Each finger of our prosthetic hand gets its current through a thin twisted pair, which passes a 6 mm laser-cut hole in a 2 mm stainless plate. I need a piece that keeps the hole's edge off the insulation. The pair carries a small two-way plug that has to be threaded through afterwards; it needs a round way of at least 4.5 mm. On the front an aluminium block is screwed flat against the plate right over the hole, so nothing may stand proud there. Behind the plate there is 2.5 mm of free depth. The piece must not fall out forwards or backwards while the hand is worn. Expect sweat. We need 1,200 a year.

The plug sets the bore, 4.6 mm, and the plate's hole sets the outside, 5.8 mm. A laser-cut hole may come out 0.1 mm small, and at 5.9 mm a body of 5.94 mm is 0.04 mm too big for it. One of 5.8 mm still goes in by hand, and leaves 0.1 mm all round in a 6 mm hole, for an adhesive that fills gaps. That makes a wall of 0.6 mm, enough for a piece that only guides a wire. The body is 1.8 mm long, 0.2 mm less than the plate is thick. One of the full 2 mm ends flush under the block only if both are true to size. The sheet may be 0.1 mm thin and the body 0.05 mm long, and then it stands 0.15 mm proud and holds the block off the plate. At 1.8 mm the body even then ends 0.05 mm below the plate's face. The hole's front edge, which this leaves bare, lies 0.7 mm outside the bore, and the lead would have to turn almost flat along the plate to touch it. A flange of 7.5 mm by 1 mm sits behind the plate, within the free depth; it stops the piece from going through forwards, and the bond keeps it from backing out. The front end is tapered over 0.3 mm to find the hole.

I choose nylon because it doesn't cut insulation or mind sweat. The shape is round throughout, so it is turned from bar, drilled and parted off, then tumbled to take the burrs off the edges that the lead touches.

The model, in CadQuery:

```python
"""Lead grommet. Bonded in from behind, and ends just below the block's seat."""

import cadquery as cq

PLATE_T = 2
LEAD_HOLE = 6

GROMMET_BORE, GROMMET_FLANGE = 4.6, (7.5, 1)  # a JST SH plug passes
GROMMET_L = PLATE_T - 0.2  # stays below the plate's face in a thin sheet too
GROMMET = [(GROMMET_BORE / 2, -GROMMET_FLANGE[1]), (GROMMET_FLANGE[0] / 2, -GROMMET_FLANGE[1]), (GROMMET_FLANGE[0] / 2, 0), (LEAD_HOLE / 2 - 0.1, 0),
           (LEAD_HOLE / 2 - 0.1, GROMMET_L - 0.3), (LEAD_HOLE / 2 - 0.2, GROMMET_L), (GROMMET_BORE / 2, GROMMET_L)]

result = cq.Workplane("XZ").polyline(GROMMET).close().revolve(360, (0, 0, 0), (0, 1, 0))
```
